A drum with 50 m of sensor cable needs a shaft that carries it and brings its signals out. The drum is driven by a gear bolted to it, so the shaft passes on only the slip ring's friction. Distances are from the drum's middle.

- Two 6001 bearings (12 mm bore, 8 mm wide) sit from 122 to 130 mm on each side.
- Two hubs with 12.02 mm bores sit from 73 to 91 mm. Both have a keyway for a 4 x 4 x 16 mm key. The key sits in the port one; the shaft goes in from starboard with its key fitted, through the other hub's keyway.
- Two spacers with 12.1 mm bores keep the bearings' inner rings off the drum: from 109 to 122 mm to port, outside the gear, and from 91 to 122 mm to starboard, where a slot 5 mm wide lets the lead out.
- To port, an M6 x 12 screw with a 1.6 mm washer holds the bearing's inner ring.
- To starboard, a sleeve slides over the end from 130 to 150 mm and clamps by a set screw at 141 mm.
- A 3.5 mm lead enters along the axis from starboard and comes out between hub and bearing.
- A snag pulls 245 N anywhere along the drum.
- It runs wet. Ten a year.

Bearings, hubs and sleeve all ask for 12 mm, so the shaft is one plain diameter, ground to h7, with no shoulders. It is stainless 316 because it runs wet. It reaches from 148 mm to starboard, inside the sleeve, to 130 mm to port, flush with the bearing, where it is tapped M6, 14 mm deep.

A 6.5 mm bore, 48 mm deep, takes the lead. It leaves by a slot 5 mm wide and 21 mm long, centred at 110 mm, between hub and bearing. The slot opens one side only.

A snag at the starboard hub puts about 200 N on that bearing. At the hub, 44 mm away, the solid shaft sees 8.9 N m on 170 mm³, or 52 MPa. At the slot's inner end, 26.5 mm away, 5.3 N m on about 88 mm³ gives 60 MPa. A snag at the port hub puts the same 8.9 N m on the keyseat's section, about 125 mm³, or 71 MPa. All three are low for 316.

The 4 mm keyseat is 2.5 mm deep at 82 mm, within the port hub.

The part in CadQuery (millimetres):

```python
"""Reel shaft."""

import cadquery as cq

TAP_DRILL, TAP_ROOM = {3: 2.5, 4: 3.3, 5: 4.2, 6: 5, 8: 7, 10: 9}, 3  # M8 and M10 are fine threads
SHAFT_D = 12
SHAFT_NEAR = -148  # starboard end
SHAFT_FAR = 130  # port end, flush with its bearing
SHAFT_BORE = 6.5
SHAFT_BORE_L = 48
SHAFT_THREAD = 14
KEY = 4  # DIN 6885 A 4 x 4
KEY_L = 16
KEY_Z = 82
KEY_SEAT = 2.5
LEAD_SLOT, LEAD_SLOT_W, LEAD_SLOT_Z = 21, 5, -110


def turned(*outline):
    """A solid turned about Z from the (radius, z) corners of its half section."""
    return cq.Workplane("XZ").polyline(outline).close().revolve(360, (0, 0, 0), (0, 1, 0))


def tapped(d, depth):
    """A blind tapped hole down from z = 0, with the drill's room beyond the thread."""
    core, floor = TAP_DRILL[d] / 2, -depth - TAP_ROOM
    return turned((0, 0), (d / 2, 0), (d / 2, -depth), (core, -depth), (core, floor), (0, floor - 0.6 * core))


r = SHAFT_D / 2
shaft = turned((0, SHAFT_FAR), (r - 0.5, SHAFT_FAR), (r, SHAFT_FAR - 0.5), (r, SHAFT_NEAR + 0.5), (r - 0.5, SHAFT_NEAR), (SHAFT_BORE / 2, SHAFT_NEAR),
               (SHAFT_BORE / 2, SHAFT_NEAR + SHAFT_BORE_L), (0, SHAFT_NEAR + SHAFT_BORE_L + 0.3 * SHAFT_BORE))
keyway = cq.Workplane("YZ", origin=(r - KEY_SEAT, 0, KEY_Z)).slot2D(KEY_L, KEY, 90).extrude(KEY)
lead_slot = cq.Workplane("YZ", origin=(1, 0, LEAD_SLOT_Z)).slot2D(LEAD_SLOT, LEAD_SLOT_W, 90).extrude(r)

result = (
    shaft
    .cut(tapped(6, SHAFT_THREAD).translate((0, 0, SHAFT_FAR)))
    .cut(keyway)
    .cut(lead_slot)
)
```
